This is the body of a paint robot, which turns on a platform and holds the arm's two main drives; 200 are needed a year. Take the turning axis as x = y = 0 and the platform as z = 0: the body bolts down with M12 at ±240/±135 and ±150/±195 and two 12 mm dowels at 200/140 and -200/-140, and holds two reducers on the shoulder axis at x = -400, z = 449, each with a 240 mm pilot and twelve M12 on a 260 circle, seated at y = ±165. Their motors' plates (214 × 222, M10 at 130 × 197) sit at y = ±215, centred on x = 32, z = 449 on the far side (y = +215) and x = -15, z = 253 on the near one, which is turned 27° to face its reducer; arm and crank swing between y = ±112, and a 145 mm square motor stands inside at x = 180, up to z = 400. The reducers react up to 3,900 N m, rubber buffers strike with up to 38 kN, and clean air inside must keep solvent vapour out.

The two reducers pull on plates that stand 280 mm apart and reach out in front of the platform, so the body must resist twisting. I join two cheeks with a closed box of 8 mm walls, which is also the purged room for the motors. One A356 sand casting does this without long sealed welds. It is cast on its side, with cores in the box and between the cheeks.

Each cheek is a tray with a 10 mm web and a 22 mm rim, 65 mm deep, which takes the reducer's flange. The belt runs outside the tray, at y = ±278, so the cover that closes it must be deep too. Round the reducer the web thickens to 25 mm for the M12 threads: 3,900 / (12 × 0.13) = 2.5 kN sideways on each. The foot is 40 mm thick for blind threads 28 mm deep.

The buffers sit on solid horns at the cheeks' inner faces and on a 26 mm brow of the box. A hatch on top and a window in each web give access to motors and plugs. Three reamed 8 mm holes, at the same places in both cheeks, locate the casting for both sides.

The model, in build123d:

```python
"""Turret. Here z is measured from the floor: the platform, z = 0 in the brief, lies at z = 466 (DECK_TOP)."""

import math
from collections import namedtuple
from functools import cache
from build123d import *

SHOULDER_X, SHOULDER_Z = -400, 915
ARM_LENGTH = 900
ARM_LEAN = 20
SHOULDER_RANGE = (-80 - ARM_LEAN, 50 - ARM_LEAN)
CRANK_RANGE = (-42, 88)
OVERRUN = 1  # degrees from the end of a range to its buffer
DRAFT = 1.2
STOCK = 3
LEAD_IN = 0.5
WIDE_PLAY = 0.2
DOWEL_SLIDE = 3  # of two fits that locate a piece, the second is a slot: so much longer than it is wide, along the line to the first
PITCH = {3: 0.5, 4: 0.7, 5: 0.8, 6: 1, 8: 1.25, 10: 1.5, 12: 1.75, 16: 2}
GLAND_THREAD = (25, 1.5)
LOCK_THREAD = (18, 1.5)
TOOLING_HOLE = 8
DRILL_POINT = 118
BUFFER_LENGTH = {"Waist": 95, "Long": 63, "Short": 40}
BUFFER_STUD = (12, 16)
DECK_D = 650
DECK_Z = (366, 466)
DECK_TOP = DECK_Z[1]
CHEEK = [(SHOULDER_X, SHOULDER_Z, 190), (-325, DECK_TOP + 50, 50), (245, DECK_TOP + 40, 40), (245, 1037, 40)]  # x, z, radius
CHEEK_IN, CHEEK_OUT, CHEEK_WEB, CHEEK_RIM = 140, 215, 10, 22
CHEEK_RIB = [(-485, 747, 7), (-345, 535, 7)]  # on the inner face, along the front edge
BOX_NOSE, BOX_TOP, BOX_REAR, BOX_WALL, BOX_FLOOR = 640, (-40, 1074), 283, 8, 40
TURRET_TOOLING = [(-230, 580), (110, 560), (-112, 900)]
FLOOR_OPENING, SERVICE_WINDOW = (-225, 272, 224), (160, 255, 540, 1030)
HATCH_X = 145
HATCH = (240, 224)
HATCH_FRAME = 24
HATCH_Z = 1094
COVER_SCREW_COUNT = 24
BRIDGE_ALONG, BRIDGE_Y, BRIDGE_SPAN = 58, 178, 100  # the hose bridge on the far cheek
REDUCER_SEAT = 165
REDUCER_BODY = 240
REDUCER_FLANGE = (280, 25)
REDUCER_PCD = 260
MOTOR_PAD = 222
MOTOR_WINDOW = 172
MOTOR_PLATE_SCREWS = (130, 197)
MAIN_BELT = dict(pitch=8, teeth=32, centres=432, width=30, land=0.686, back=1.55, root=2.57, tip=0.8, deep=3.54)  # HTD 8M
BELT_ANGLE = {1: 0, -1: -27}
LUG_WIDTH = 60
STRIKE_R = 168
STRIKE_Y = 80
ARM_EAR = 106
CRANK_LUGS = (90, 170)
HORN, BROW_AT, BROW_WALL = (74, 46, 60), 335, 26  # a buffer's seat on a cheek: width, its y, depth; how far up the arm the rear buffer strikes, and the wall under that
LOCK_PIN, LOCK_R = 16, 156  # a pin through a cheek holds arm or crank at its zero, and while its belt is off
ARM_OUTLINE = [(8, 0, 82), (-2, ARM_LENGTH, 66)]
ARM_PARTING = 55
X = Vector(1, 0, 0)
Y = Vector(0, 1, 0)
Z = Vector(0, 0, 1)
CUT, SLOPE = Mode.SUBTRACT, math.tan(math.radians(DRAFT))


def spot(at, way, across=None):
    """A place whose z points along way."""
    way = Vector(way)
    return Location(Plane(Vector(at), x_dir=Vector(across) if across else (X if abs(way.X) < 1e-9 else Y), z_dir=way))


def point(place, x=0, y=0, z=0):
    return (place * Pos(x, y, z)).position


def heading(place, x=0, y=0, z=1):
    return point(place, x, y, z) - place.position


def polar(radius, angle):
    return radius * math.cos(math.radians(angle)), radius * math.sin(math.radians(angle))


def circle_of(count, pcd, z=0, start=0, place=Location()):
    return [point(place, *polar(pcd / 2, start + 360 * k / count), z) for k in range(count)]


def corners_of(size, z=0, place=Location()):
    return [point(place, i * size[0] / 2, j * size[1] / 2, z) for i, j in ((1, 1), (-1, 1), (-1, -1), (1, -1))]


def outward(a, b):
    """The normal of the tangent from circle a to circle b, going round anticlockwise."""
    angle = math.atan2(b[1] - a[1], b[0] - a[0]) - math.acos((a[2] - b[2]) / math.dist(a[:2], b[:2]))
    return Vector(math.cos(angle), math.sin(angle))


def hull(circles, inset=0):
    """The face inside a band drawn round circles (x, y, radius), listed anticlockwise."""
    edges = []
    for before, this, after in zip(circles[-1:] + circles[:-1], circles, circles[1:] + circles[:1]):
        centre, radius, a, b = Vector(this[:2]), this[2] - inset, outward(before, this), outward(this, after)
        half = (math.degrees(math.atan2(b.Y, b.X) - math.atan2(a.Y, a.X)) % 360) / 2
        edges.append(Edge.make_three_point_arc(centre + a * radius, centre + a.rotate(Axis.Z, half) * radius, centre + b * radius))
        edges.append(Edge.make_line(centre + b * radius, Vector(after[:2]) + b * (after[2] - inset)))
    return Face(Wire(edges))


def rounded(width, height, radius, x=0, y=0):
    return [(x + i * (width / 2 - radius), y + j * (height / 2 - radius), radius) for i, j in ((1, 1), (-1, 1), (-1, -1), (1, -1))]


def oblong(length, width, x=0, y=0):
    return [(x + i * (length - width) / 2, y, width / 2) for i in (1, -1)]


def outline(points):
    return Face(Wire.make_polygon([Vector(p) for p in points]))


def disc(d, x=0, y=0):
    return Face(Wire.make_circle(d / 2, Plane((x, y, 0))))


def lift(face, z0, z1, draft=0, mode=Mode.ADD, place=Location()):
    """Extrudes a face of the XY plane from z0 to z1; with draft it narrows on the way."""
    face = face.moved(place * Pos(0, 0, z0))
    extrude(face if face.normal_at().dot(heading(place)) * (z1 - z0) > 0 else -face, abs(z1 - z0), taper=draft, mode=mode)


def slab(face, y0, y1, draft=0, mode=Mode.ADD):
    """The same for a face drawn as seen from the side (x, z), from y0 to y1."""
    lift(face, -y0, -y1, draft, mode, Location(Plane.XZ))


def rod(d, z0, z1, mode=Mode.ADD, place=Location()):
    lift(disc(d), z0, z1, 0, mode, place)


def spin(points, mode=Mode.ADD, place=Location()):
    """Revolves a half section (radius, z) about the place's z."""
    revolve(outline([point(place, r, 0, z) for r, z in points]), Axis(place.position, heading(place)), mode=mode)


def seat(d, mouth, floor, place=Location()):
    """A machined bore with a lead-in at its mouth."""
    s = math.copysign(1, floor - mouth)
    spin([(0, mouth - s), (d / 2 + LEAD_IN, mouth - s), (d / 2 + LEAD_IN, mouth), (d / 2, mouth + s * LEAD_IN), (d / 2, floor), (0, floor)], CUT, place)


def beyond(axis, level, side):
    """Machines away all that lies past a plane."""
    split(bisect_by=Plane(axis * level, z_dir=axis * side), keep=Keep.BOTTOM)


def round_corners(builder, radius, where):
    """Fillets the edges of a casting whose middles meet a test."""
    fillet([e for e in builder.edges() if where(e @ 0.5)], radius)


Holes = namedtuple("Holes", "points way d depth through pitch reamed sink pointed", defaults=(False,))  # a pointed sink ends in its drill's cone


def drilled(points, way, d, depth, through=True, sink=None):
    """Holes from points along way; sink is a counterbore's diameter and depth."""
    return Holes([Vector(p) for p in points], Vector(way), d, depth, through, None, False, sink)


def tapped(points, way, size, depth, through=False):
    d, pitch = size if isinstance(size, tuple) else (size, PITCH[size])
    return Holes([Vector(p) for p in points], Vector(way), d, depth, through, pitch, False, None)


def reamed(points, way, d, depth, through=False):
    return Holes([Vector(p) for p in points], Vector(way), d, depth, through, None, True, None)


def port(place, thread, depth, through=True):
    """A tapped hole into the face on which a place stands."""
    return tapped([place.position], -heading(place), thread, depth, through)


def first_drill(holes):
    """Diameter and depth of the drill that goes ahead of a tap or reamer."""
    if holes.pitch:
        d = holes.d - holes.pitch
        return round(d + 0.01, 1) if d < 13 else round(2 * d) / 2, holes.depth + (0 if holes.through else 3 * holes.pitch)
    if holes.reamed:
        return round(holes.d - (0.2 if holes.d < 13 else 0.5), 1), holes.depth + (0 if holes.through else 0.5)
    return holes.d, holes.depth


def drill(*groups):
    cutters = []
    for holes in groups:
        sizes = {(holes.d, holes.depth + holes.through), holes.sink} | (set() if holes.through else {first_drill(holes)})
        cutters += [Solid.make_cylinder(d / 2, depth + 1, Plane(p - holes.way, z_dir=holes.way)) for d, depth in sizes - {None} for p in holes.points]
        if holes.pointed:
            r, depth = holes.sink[0] / 2, holes.sink[1]
            cutters += [Solid.make_cone(r, 0, r / math.tan(math.radians(DRILL_POINT / 2)), Plane(p + holes.way * depth, z_dir=holes.way)) for p in holes.points]
    add(cutters, mode=CUT)


Slot = namedtuple("Slot", "circles floor depth")


def dowel_slot(at, way, toward, d, depth):
    """A slot as wide as its dowel, from a point along way; it points toward the fit that locates the piece."""
    return Slot(oblong(d + DOWEL_SLIDE, d), spot(at + way * depth, -way, toward - at), depth)


def cut_slot(slot):
    lift(hull(slot.circles), 0, slot.depth + 1, 0, CUT, slot.floor)


ARM = Location((SHOULDER_X, 0, SHOULDER_Z), (0, ARM_LEAN, 0))
CRANK = Pos(SHOULDER_X, 0, SHOULDER_Z)


def flank(a, b, along, y, parting):
    """A place on the drafted flank of a slab, between its circles a and b: x along the flank, z out of it."""
    n = outward(a, b)
    out, run, side = Vector(n.X, 0, n.Y), Vector(-n.Y, 0, n.X), math.copysign(1, y - parting)
    return spot(Vector(a[0], y, a[1]) + out * (a[2] - abs(y - parting) * SLOPE) + run * along, (out + Y * side * SLOPE).normalized(), run)


def lug_face(angle, y, parting):
    """Where a buffer meets the leading flank of a lug that points along angle: z out of the flank."""
    run, out = (Vector(x, 0, z) for x, z in (polar(1, angle), polar(1, angle + 90)))
    return spot(run * STRIKE_R + Y * y + out * (LUG_WIDTH / 2 - abs(y - parting) * SLOPE), (out + Y * math.copysign(SLOPE, y - parting)).normalized(), run)


def buffer_seat(face, size):
    """The seat of the buffer whose tip touches a face."""
    return face * Pos(0, 0, BUFFER_LENGTH[size]) * Rot(180, 0, 0)


def drive_side(side):
    """A main reducer's seat: z outward, x toward its motor."""
    x, z = polar(1, BELT_ANGLE[side])
    return spot((SHOULDER_X, side * REDUCER_SEAT, SHOULDER_Z), Y * side, (x, 0, z))


def motor_pad(side):
    return drive_side(side) * Pos(MAIN_BELT["centres"], 0, CHEEK_OUT - REDUCER_SEAT)


BRIDGE = flank(CHEEK[3], CHEEK[0], math.dist(CHEEK[3][:2], CHEEK[0][:2]) - 20 - BRIDGE_ALONG, BRIDGE_Y, CHEEK_IN)
EAR_ANGLE = 90 + ARM_EAR
LUG_ANGLES = [180 + angle for angle in CRANK_LUGS]
LOCK_ANGLES = {1: EAR_ANGLE - ARM_LEAN, -1: LUG_ANGLES[0]}
BROW_FACE = flank(*ARM_OUTLINE, BROW_AT, 0, ARM_PARTING)
HORNS = {1: buffer_seat(ARM * Rot(0, SHOULDER_RANGE[0] - OVERRUN, 0) * lug_face(EAR_ANGLE, STRIKE_Y, ARM_PARTING), "Long"),
         -1: buffer_seat(CRANK * Rot(0, CRANK_RANGE[0] - OVERRUN, 0) * lug_face(LUG_ANGLES[0], -STRIKE_Y, 0), "Long")}
BROW = buffer_seat(ARM * Rot(0, SHOULDER_RANGE[1] + OVERRUN, 0) * BROW_FACE, "Long")


def stud_holes(*seats, wall=0):
    """The holes for buffers' studs: blind, or through a wall."""
    return [port(at, BUFFER_STUD[0], wall or BUFFER_STUD[1] + 3, bool(wall)) for at in seats]


def spaced_round(circles, by, count):
    band = hull(circles, by).outer_wire()
    return [band.position_at(k / count) for k in range(count)]


def cover_screws():
    return spaced_round(CHEEK, CHEEK_RIM / 2, COVER_SCREW_COUNT)


def inset(circles, by):
    return [(x, y, r - by) for x, y, r in circles]


HATCH_POINTS = [Vector(i * (HATCH[0] - HATCH_FRAME) / 2, j * (HATCH[1] - HATCH_FRAME) / 2) for i in (-1, 0, 1) for j in (-1, 1)]
BRIDGE_POSTS = [(s * BRIDGE_SPAN / 2, 0) for s in (1, -1)]
TURRET_FEET = [*corners_of((480, 270)), *corners_of((300, 390))]
TURRET_DOWELS = [Vector(200, 140), Vector(-200, -140)]
LOCK_PORTS = {side: CRANK * spot((x, side * (REDUCER_SEAT + STOCK), z), Y * side) for side, angle in LOCK_ANGLES.items() for x, z in [polar(LOCK_R, angle)]}
TURRET_SIDE_HOLES = {side: [
    tapped([(p.X, side * CHEEK_OUT, p.Y) for p in cover_screws()], -Y * side, 6, 14),
    tapped(corners_of(MOTOR_PLATE_SCREWS, 0, motor_pad(side)), -Y * side, 10, 23),
    tapped(circle_of(12, REDUCER_PCD, 0, 15, drive_side(side)), -Y * side, 12, REDUCER_SEAT - CHEEK_IN, True),
    reamed([LOCK_PORTS[side].position], -Y * side, LOCK_PIN, REDUCER_SEAT + STOCK - CHEEK_IN, True), port(LOCK_PORTS[side], LOCK_THREAD, 11, False)] for side in (1, -1)}
TURRET_TOOLING_HOLES = [reamed([(x, side * (CHEEK_IN + CHEEK_WEB), z) for x, z in TURRET_TOOLING], -Y * side, TOOLING_HOLE, CHEEK_WEB, True) for side in (1, -1)]
TURRET_BUFFER_HOLES = [*stud_holes(*HORNS.values()), *stud_holes(BROW, wall=BROW_WALL)]
TURRET_FOOT_HOLES = [tapped([p + Z * DECK_TOP for p in TURRET_FEET], Z, 12, 28), reamed([TURRET_DOWELS[0] + Z * DECK_TOP], Z, 12, 17)]
TURRET_SLOT = dowel_slot(TURRET_DOWELS[1] + Z * DECK_TOP, Z, TURRET_DOWELS[0] + Z * DECK_TOP, 12, 17)
TURRET_HATCH_HOLES = tapped([p + Vector(HATCH_X, 0, HATCH_Z) for p in HATCH_POINTS], -Z, 6, HATCH_Z - BOX_TOP[1] + BOX_WALL + 2, True)
TURRET_HATCH_PILOTS = drilled(TURRET_HATCH_HOLES.points, -Z, first_drill(TURRET_HATCH_HOLES)[0], 46)  # right through, also where the brow's wall lies under the frame
TURRET_BRIDGE_HOLES = [tapped([point(BRIDGE, *p) for p in BRIDGE_POSTS], -heading(BRIDGE), 8, CHEEK_RIM, True), tapped([BRIDGE.position], -heading(BRIDGE), GLAND_THREAD, CHEEK_RIM, True)]
HATCH_CAST = SHOULDER_Z + CHEEK[0][2]  # the casting stands on this frame and the cheeks' noses while its foot is milled
CHEEK_CAST = [CHEEK[0], *((x, z - 4, r) for x, z, r in CHEEK[1:3]), CHEEK[3]]  # with stock under the foot


@cache
def cheek_casting(side):
    rise, floor, rim = BOX_FLOOR - CHEEK_RIM, CHEEK_IN + CHEEK_WEB, CHEEK_OUT + STOCK
    tray = inset([CHEEK[0], (CHEEK[1][0] - 10, CHEEK[1][1] + rise, CHEEK[1][2]), (CHEEK[2][0], CHEEK[2][1] + rise, CHEEK[2][2]), CHEEK[3]], CHEEK_RIM)
    with BuildPart() as cheek:
        slab(hull(CHEEK_CAST), side * CHEEK_IN, side * rim, DRAFT)
        slab(hull(tray, -2), side * rim, side * floor, 2, CUT)
        round_corners(cheek, 5, lambda p: abs(p.Y - side * floor) < 0.01)
        for d, x, z in [(REDUCER_FLANGE[0] + 6, 0, 0), (44, *polar(LOCK_R, LOCK_ANGLES[side]))]:
            slab(disc(d, SHOULDER_X + x, SHOULDER_Z + z), side * (floor - 1), side * (REDUCER_SEAT + STOCK), 5)
        lift(hull(rounded(MOTOR_PAD + 4, MOTOR_PAD + 4, 22)), floor - 1 - CHEEK_OUT, STOCK, 2, place=motor_pad(side))
        if side < 0:  # a rib that feeds this pad in the mould
            slab(hull(rounded(50, 150, 10, -45, DECK_TOP + BOX_FLOOR + 60)), side * (floor - 1), side * (CHEEK_OUT - 10), 2)
        lift(hull(rounded(MOTOR_WINDOW, MOTOR_WINDOW, 12)), CHEEK_IN - CHEEK_OUT, STOCK, -1.5, CUT, motor_pad(side))
        slab(disc(REDUCER_BODY - 2 * STOCK, SHOULDER_X, SHOULDER_Z), side * CHEEK_IN, side * rim, -1.5, CUT)
        x0, x1, z0, z1 = SERVICE_WINDOW
        slab(hull(rounded(x1 - x0, z1 - z0, 20, (x0 + x1) / 2, (z0 + z1) / 2)), side * CHEEK_IN, side * floor, -3, CUT)
    return cheek.part


@cache
def turret_box(wall):
    """The box between the cheeks, or with a wall the room inside it."""
    low, nose = DECK_TOP + (BOX_FLOOR if wall else -STOCK), DECK_D / 2 - 2 - wall
    with BuildPart() as box:
        slab(outline([(-nose - 5, low), (BOX_REAR - wall, low), (BOX_REAR - wall, BOX_TOP[1] - wall), (BOX_TOP[0] + wall * 0.6, BOX_TOP[1] - wall), (-nose - 5, BOX_NOSE - wall * 0.4)]), -CHEEK_IN, CHEEK_IN)
        split(bisect_by=Plane(BROW).offset(-BROW_WALL if wall else 0), keep=Keep.BOTTOM)  # the brow that carries the shoulder's rear buffer
        fillet([e for e in box.edges().filter_by(Axis.Y) if e.center().Z > BOX_TOP[1] - 20 and e.center().X > 0.5 * BOX_REAR], 38 - wall)
        lift(hull([(0, 0, nose), (nose, 0, nose)]), low, BOX_TOP[1], mode=Mode.INTERSECT)
        if wall:
            round_corners(box, 4, lambda p: abs(abs(p.Y) - CHEEK_IN) < 0.01 or abs(p.Z - low) < 0.01)
    return box.part


@cache
def turret_casting():
    x0, x1, across = FLOOR_OPENING
    with BuildPart() as casting:
        add(turret_box(0))
        add(turret_box(BOX_WALL), mode=CUT)
        lift(hull(rounded(*HATCH, 15, HATCH_X)), BOX_TOP[1] - BOX_WALL - 2, HATCH_CAST)
        lift(hull(rounded(HATCH[0] - 2 * HATCH_FRAME, HATCH[1] - 2 * HATCH_FRAME, 12, HATCH_X)), BOX_TOP[1] - 3 * BOX_WALL, HATCH_CAST, mode=CUT)
        lift(hull(rounded(x1 - x0, across, 20, (x0 + x1) / 2)), DECK_TOP - STOCK, DECK_TOP + BOX_FLOOR, mode=CUT)
        add([cheek_casting(1), cheek_casting(-1)])
        width, inner, depth = HORN
        for side, at in HORNS.items():
            edge = [at.inverse() * Pos(at.position.X, side * y, at.position.Z) for y in (inner, CHEEK_IN + 3)]
            lift(hull(rounded(width, abs(edge[1].position.Y - edge[0].position.Y), 6, 0, (edge[0].position.Y + edge[1].position.Y) / 2)), 0, -depth, place=at)
            slab(hull(CHEEK_RIB), side * (CHEEK_IN + 1), side * (CHEEK_IN - 6), 20)
    return casting.part


with BuildPart() as turret:
    add(turret_casting())
    beyond(Z, DECK_TOP, -1)
    lift(hull(rounded(HATCH[0] + 10, HATCH[1] + 10, 15, HATCH_X)), HATCH_Z, HATCH_CAST, mode=CUT)
    for side in (1, -1):
        beyond(Y, side * CHEEK_OUT, side)
        rod(REDUCER_FLANGE[0] + 8, 0, 10, CUT, drive_side(side))
        seat(REDUCER_BODY + WIDE_PLAY, 0, CHEEK_IN - REDUCER_SEAT - 1, drive_side(side))
    drill(*TURRET_SIDE_HOLES[1], *TURRET_SIDE_HOLES[-1], *TURRET_FOOT_HOLES, TURRET_HATCH_HOLES, TURRET_HATCH_PILOTS, *TURRET_BRIDGE_HOLES, *TURRET_TOOLING_HOLES, *TURRET_BUFFER_HOLES)
    cut_slot(TURRET_SLOT)

result = turret.part
```
